The deck roofs the battery bay of a tracked robot and anchors the actuator that lifts its arm. Measure forward from the upright step plate behind it, and sideways from the middle.

- It closes the bay between walls 260 apart, from the step plate to the front face of a bulkhead 235 ahead, whose top it lies on.
- Two batteries, 151 long and 98 wide, lift out through it. Their centres are 140.5 ahead and 73 to each side.
- Each battery's hatch is held by four press nuts with 6 mm seats, at ±84.5 lengthwise and ±45 sideways from that centre.
- The actuator's foot has a 16 mm spigot, 50 ahead on the middle line, which pushes fore and aft with up to 6 kN; the thrust comes in at a pin 30 above the plate. The foot's two M6 screws pass down at 18 and 32 ahead, into a beam 30 wide and 20 deep that lies under the plate from wall to wall.
- Rain falls on it. Sixty a year.

The actuator's thrust settles the thickness. A 16 mm spigot in 5 mm plate, less the 0.5 mm lead-in, bears with 6,000/(16 × 4.5) = 83 MPa, well under the roughly 190 MPa yield of 5052-H32. The thrust also tips the foot, with 6,000 × 30 = 180 N m, which the two screws pass into the beam. The same alloy welds to walls, bulkhead and step plate, which makes the roof tight along its edges. The seams are dressed flush where the hatches' gaskets lie on them, and the foot is bedded in sealant, as its three holes go right through.

The plate is a flat laser-cut blank of 235 × 260 mm. The spigot's hole and the press nuts' eight seats are finished afterwards, as they must fit closely; the two screw holes have clearance, so the screws don't share the thrust.

Each battery opening is 155 × 103 mm, which leaves 2 mm at the ends and 2.5 mm at the sides. Between the openings stays a web 43 mm wide, in line with the thrust: 6,000/(43 × 5) = 28 MPa. The strips beside the walls are only 5.5 mm wide, but the weld ties them to the walls.

CAD program (FreeCAD, mm):

```python
"""Deck. x runs aft, and the step plate's front face is x = 160; y = 0 is the middle and z = 0 the underside."""

import FreeCAD as App
import Part
from FreeCAD import Vector

SIDES = {"left": -1, "right": 1}
WALL_Y = 130
DECK_T = 5
DECK_Z = 161
BULKHEAD_X = -75
STEP_X = 160
BATTERY_X = 19.5
BATTERY_Y = 73
HATCH_OPENING = (155, 103)
HATCH_SCREWS = [(x, y) for x in (-84.5, 84.5) for y in (-45, 45)]
DECK_NUT_D = 6
BEAM = (30, 20)
BEAM_AT = (135, DECK_Z - DECK_T - BEAM[1] / 2)
ACTUATOR_FOOT = (110, 191)
FOOT_SCREWS = (-7, 7)
FOOT_SPIGOT_D = 16
CLEAR = {3: 3.4, 4: 4.5, 5: 5.5, 6: 6.6, 8: 9}
Z = Vector(0, 0, 1)


def shifted(points, by):
    return [(x + by[0], y + by[1]) for x, y in points]


def holes(mouths, d, depth, way=Z, lead_in=0):
    """Holes from their mouths along way; a mouth given as (x, y) lies on z = 0."""
    points = [Vector(*mouth) for mouth in mouths]
    tools = [Part.makeCylinder(d / 2, depth, point, way) for point in points]
    if lead_in:
        tools += [Part.makeCone(d / 2 + lead_in, d / 2, lead_in, point, way) for point in points]
    return tools


def block(xs, ys, zs):
    return Part.makeBox(xs[1] - xs[0], ys[1] - ys[0], zs[1] - zs[0], Vector(xs[0], ys[0], zs[0]))


def panel(size, radius, thickness, at=(0, 0)):
    x, y = at[0] - size[0] / 2, at[1] - size[1] / 2
    plate = block((x, x + size[0]), (y, y + size[1]), (0, thickness))
    corners = [e for e in plate.Edges if e.BoundBox.ZLength > thickness / 2]
    return plate.makeFillet(radius, corners)


part = block((BULKHEAD_X, STEP_X), (-WALL_Y, WALL_Y), (0, DECK_T))
cuts = []
for s in SIDES.values():
    cuts.append(panel(HATCH_OPENING, 3, DECK_T, (BATTERY_X, s * BATTERY_Y)))
    cuts += holes(shifted(HATCH_SCREWS, (BATTERY_X, s * BATTERY_Y)), DECK_NUT_D, DECK_T)
cuts += holes([(BEAM_AT[0] + x, 0) for x in FOOT_SCREWS], CLEAR[6], DECK_T)
cuts += holes([(ACTUATOR_FOOT[0], 0, DECK_T)], FOOT_SPIGOT_D, DECK_T, Z * -1, 0.5)

result = part.cut(cuts).removeSplitter()
Part.show(result)
```
